On the front and rear of a round robot, a tinted window carries two ultrasonic sensors. Your part is the dark facing between sensor heads and window. It should make the pair read as one neat feature and stiffen the window where the sensors are clamped.

The window's outer face has a radius of 343 mm about a vertical axis, is 48.5 mm high and spans 26 degrees to each side of its middle. The sensors sit at mid-height, 8.2 degrees to each side. They have M18 threads and 28 mm heads outside, and a nut behind the window pulls them tight. A laser scanner behind it sends its infrared beam out level, 18 mm above mid-height, and must not be blocked. The surface is wiped daily and sometimes bumped by shoes. The yearly need is 400.

The scanner's beam decides the material: black acrylic of a grade that passes infrared. Opaque plastic would have to stay below the beam, and then it would barely frame the 28 mm heads.

The bar is cut flat by laser from 2 mm sheet and bent hot to a 343 mm inside radius, so it lies on the window over its whole face and can be bonded there. It is 40 mm high, which leaves about 4 mm of window above and below and covers the beam's level with 2 mm to spare. Measured round the curve it is about 205 mm long, with fully rounded ends and no corners to catch a cloth.

Two 18.4 mm holes pass the M18 threads with 0.2 mm of play all round. The heads cover their edges.

The part in build123d (millimetres):

```python
"""Sensor bar."""

import math
from functools import cache
from build123d import *

BAND_T = 3
WINDOW_R = 340
BAR_H, BAR_T, BAR_HALF = 40, 2, 13.7
SONAR_AZ = 8.2
SONAR_D = 18
SONAR_HOLE = SONAR_D + 0.4
SIDES = (-1, 1)
LOW = (Align.CENTER, Align.CENTER, Align.MIN)
CUT, COMMON = Mode.SUBTRACT, Mode.INTERSECT


def sin(degrees):
    return math.sin(math.radians(degrees))


def cos(degrees):
    return math.cos(math.radians(degrees))


def polar(r, azimuth):
    return r * sin(azimuth), -r * cos(azimuth)


def radial(r, azimuth, z, rise=0):
    """A plane that looks outward at that place, tipped up by rise."""
    return Plane((*polar(r, azimuth), z), (cos(azimuth), sin(azimuth), 0), (*polar(cos(rise), azimuth), sin(rise)))


def rod(d, z0, z1, at=((0, 0),), mode=Mode.ADD):
    with Locations(*[(x, y, z0) for x, y in at]):
        Cylinder(d / 2, z1 - z0, align=LOW, mode=mode)


def sector(r0, r1, az0, az1):
    middle = (az0 + az1) / 2
    with BuildSketch() as outline:
        with BuildLine():
            for r in (r0, r1):
                ThreePointArc(polar(r, az0), polar(r, middle), polar(r, az1))
            for azimuth in (az0, az1):
                Line(polar(r0, azimuth), polar(r1, azimuth))
        make_face()
    return outline.sketch


def curved_strip(r, thickness, half, height, round_ends=False, bores=()):
    """Sheet bent hot about z, half degrees to each side of -y; round ends reach half the height further."""
    with BuildPart() as strip:
        extrude(sector(r, r + thickness, -half - 10 * round_ends, half + 10 * round_ends), amount=height / 2, both=True)
        if round_ends:
            with BuildPart(mode=COMMON):
                extrude(sector(r - 10, r + 10, -half, half), amount=height, both=True)
                with Locations(*[radial(r, side * half, 0).location for side in SIDES]):
                    rod(height - 0.02, -9, 9)
        for azimuth in bores:
            with Locations(radial(r, azimuth, 0).location):
                rod(SONAR_HOLE, -5, 10, mode=CUT)
    return strip.part


@cache
def make_sensor_bar():
    return curved_strip(WINDOW_R + BAND_T, BAR_T, BAR_HALF, BAR_H, True, (-SONAR_AZ, SONAR_AZ))


result = make_sensor_bar()
```
